Three gears run in oil on the side of a robot's wrist. They need a cover that keeps the oil in at any attitude.

Datum: axis of the front gear on the wrist's machined side face; y forward, z up, x outward.
- Gear tips: radius 82 at y 0, 85 at y −163, 66 at y −310. The highest part stands 26 mm off the face.
- Round y 0 the face has a recess of radius 111.5. A ring of screw heads in it reaches out to radius 108.5 and stands 4 mm off the face.
- M6 threads at (y, z): (104, ±60), (22, ±119), (−80, ±116), (−180, ±108), (−280, ±100), (−372, ±92), (−432, 0).
- Gasket 0.4 mm thick when squeezed. Its window is a taut band round circles of radius 112 at y 0 and 86 at y −330.
- Two M12 × 1.5 oil plugs that can be reached from outside.
- The outside continues the wrist's rounded shape, with no edge to catch a hose.
- It moves with the arm, so keep it light. 300 a year.

A rounded outside and a deep pocket call for a casting, and weight at the end of a long arm calls for aluminium. A356 in sand suits 300 a year.

The pocket's ceiling lies 28 mm off the wrist face, 2 mm above the highest part inside. The crown is at 40 mm, which leaves 12 mm of metal: enough thread for the M12 plugs without separate bosses. The plugs sit on the centre line at y −40 and −260, on small milled seats for their sealing rings.

The pocket is about 113 mm in radius at the front and 86 mm at the rear by the joint, and tapers inward, which clears the gears and the ring of screw heads and lets the sand release.

All thirteen screws sit in recesses with almost 10 mm of lid under their heads, so hardly anything stands proud. The casting is taken with its joint face up, and that face is then milled flat to squeeze the thin gasket evenly.

The model, in FreeCAD:

```python
"""Gear lid. x is measured from the wrist's centre, so the wrist's side face lies at x = 140."""

import math

import FreeCAD as App
import Part
from FreeCAD import Vector

OIL_JOINT = 0.4


def polar(radius, angle, centre=(0, 0)):
    return centre[0] + radius * math.cos(math.radians(angle)), centre[1] + radius * math.sin(math.radians(angle))


# y, half width, half height, power of the section
WRIST_ROWS = [
    (-915, 76, 76, 2), (-800, 73, 73, 2), (-640, 73, 73, 2), (-560, 84, 80, 2.2), (-490, 132, 100, 3), (-420, 170, 112, 4.5), (-340, 182, 119, 6),
    (-120, 183, 132, 6), (0, 183, 136, 6), (50, 182, 126, 6), (95, 176, 98, 6), (123, 166, 59, 6), (135, 154, 18, 6)]
CHEEK = 140
LID_CROWN = 180
CHEEK_ROOM = [(0, 0, 112), (-330, 0, 86)]
LID_ROOM, LID_CEILING = [(0, 0, 116), (-330, 0, 87)], [(0, 0, 104), (-330, 0, 85)]
LID_SCREWS = [(y, s * z) for y, z in ((104, 60), (22, 119), (-80, 116), (-180, 108), (-280, 100), (-372, 92)) for s in (1, -1)] + [(-432, 0)]
X = Vector(1, 0, 0)


def hull(outline, x):
    """The taut band at x round two circles (y, z, radius), the one with the higher y first."""
    pairs = list(zip(outline, outline[1:] + outline[:1]))
    normals = [math.degrees(math.atan2(b[1] - a[1], b[0] - a[0]) - math.acos((a[2] - b[2]) / math.dist(a[:2], b[:2]))) for a, b in pairs]
    edges = []
    for (a, b), before, after in zip(pairs, normals[-1:] + normals, normals):
        middle = before + (after - before) % 360 / 2
        edges.append(Part.Arc(*(Vector(x, *polar(a[2], t, a)) for t in (before, middle, after))).toShape())
        edges.append(Part.LineSegment(Vector(x, *polar(a[2], after, a)), Vector(x, *polar(b[2], after, b))).toShape())
    return Part.Wire(edges)


def drafted(outline, a, crown, b, edge):
    """Lofts from an outline at level a to a smaller one at b, whose rim is rounded by edge."""
    solid = Part.makeLoft([hull(outline, a), hull(crown, b)], True, True)
    return solid.makeFillet(edge, [e for e in solid.Edges if abs(e.CenterOfMass.x - b) < 0.01])


def bores(d, top, floor, at):
    """Cylinders along X from top to floor at the places (y, z)."""
    low = min(top, floor)
    return [Part.makeCylinder(d / 2, abs(top - floor), Vector(low, y, z), X) for y, z in at]


def spline(points, start, end):
    """The cubic spline through 13 points at the parameters 0 to 12, with the given end derivatives."""
    first, last = points[0] + start * (1 / 3), points[-1] - end * (1 / 3)
    weights = [(1 / 4, 7 / 12, 1 / 6)] + [(1 / 6, 2 / 3, 1 / 6)] * 9 + [(1 / 6, 7 / 12, 1 / 4)]
    r, k, solved = first, 0, []
    for p, (a, b, c) in zip(points[1:-1], weights):
        d = b - a * k
        r, k = (p - r * a) * (1 / d), c / d
        solved.append((r, k))
    poles = [last, points[-1]]
    for r, k in reversed(solved):
        poles = [r - poles[0] * k] + poles
    curve = Part.BSplineCurve()
    curve.buildFromPolesMultsKnots([points[0], first] + poles, [4] + [1] * 11 + [4], [float(i) for i in range(13)], False, 3)
    return curve.toShape()


def section(y, half, height, power, slope):
    """The outline across Y at y. power: 2 an ellipse, 6 nearly square. Both halves lean in from the middle by slope, the draft."""
    edges = []
    for high in (height, -height):
        lean = min(slope * height, 0.6 * half)
        turns = [k * math.pi / 400 for k in range(401)]
        rise = [abs(math.sin(t)) ** (2 / power) if 0 < k < 400 else 0 for k, t in enumerate(turns)]
        fine = [Vector(-(half - lean * r) * math.copysign(abs(math.cos(t)) ** (2 / power), math.cos(t)), y, high * r) for t, r in zip(turns, rise)]
        run = [0]
        for a, b in zip(fine, fine[1:]):
            run.append(run[-1] + (b - a).Length)
        points = [fine[0]]
        for k in range(1, 12):
            s = run[-1] * k / 12
            i = sum(length <= s for length in run) - 1
            points.append(fine[i] + (fine[i + 1] - fine[i]) * ((s - run[i]) / (run[i + 1] - run[i])))
        points.append(fine[-1])
        ways = [Vector(lean, 0, way * high).normalize() * (run[-1] / 12) for way in (1, -1)]
        edges.append(spline(points, *ways))
    return Part.Wire(edges)


def even(rows):
    """Rows at even steps, on curves that pass through the given ones and never overshoot them: a loft through uneven sections bulges."""
    steps = [math.hypot(b[0] - a[0], max(abs(b[1] - a[1]), abs(b[2] - a[2]))) for a, b in zip(rows, rows[1:])]
    rates = [[(v - u) / h for u, v in zip(a, b)] for a, b, h in zip(rows, rows[1:], steps)]
    slopes = [rates[0], *([2 * p * q / (p + q) if p * q > 0 else 0 for p, q in zip(a, b)] for a, b in zip(rates, rates[1:])), rates[-1]]
    out, count = [], 40
    for i in range(count):
        s, k = i * sum(steps) / (count - 1), 0
        while k < len(steps) - 1 and s > steps[k]:
            s, k = s - steps[k], k + 1
        t, h = s / steps[k], steps[k]
        out.append([(1 + 2 * t) * (1 - t) ** 2 * a + t * (1 - t) ** 2 * h * p + t * t * (3 - 2 * t) * b + t * t * (t - 1) * h * q
                    for a, b, p, q in zip(rows[k], rows[k + 1], slopes[k], slopes[k + 1])])
    return out


def body(rows, draft=1.5):
    """A smooth solid along Y through rows (y, half width, half height, power)."""
    rows = even(rows)
    near = [(rows[max(k - 1, 0)], rows[min(k + 1, len(rows) - 1)]) for k in range(len(rows))]
    steep = [min(math.hypot(1, abs(b[1] - a[1]) / (b[0] - a[0])), 4) for a, b in near]
    wires = [section(*r, math.tan(math.radians(draft)) * s) for r, s in zip(rows, steep)]
    return Part.makeLoft(wires, True, False, False, 8)


LID_PLUGS = [(y, 0) for y in (-40, -260)]
LID_RECESSES = [polar(6, math.degrees(math.atan2(z, y - min(max(y, CHEEK_ROOM[1][0]), 0))), (y, z)) for y, z in LID_SCREWS]

# the wrist's skin between the joint face and the crown
joint = CHEEK + OIL_JOINT
outside = body(WRIST_ROWS).common(Part.makeBox(LID_CROWN - joint, 800, 400, Vector(joint, -600, -200)))
room = drafted(LID_ROOM, CHEEK - 10, LID_CEILING, 168, 4)

cuts = [
    *bores(24, LID_CROWN, CHEEK + 10, LID_RECESSES),  # screw recesses
    *bores(6.6, CHEEK, CHEEK + 12, LID_SCREWS),  # screw holes
    *bores(20, LID_CROWN, LID_CROWN - 1, LID_PLUGS),  # plug seats
    *bores(12, LID_CROWN - 1, LID_CROWN - 16, LID_PLUGS),  # oil plugs, open to the room
]

casting = outside.cut(room)
for cut in cuts:
    casting = casting.cut(cut)

result = casting.removeSplitter()
Part.show(result)
```
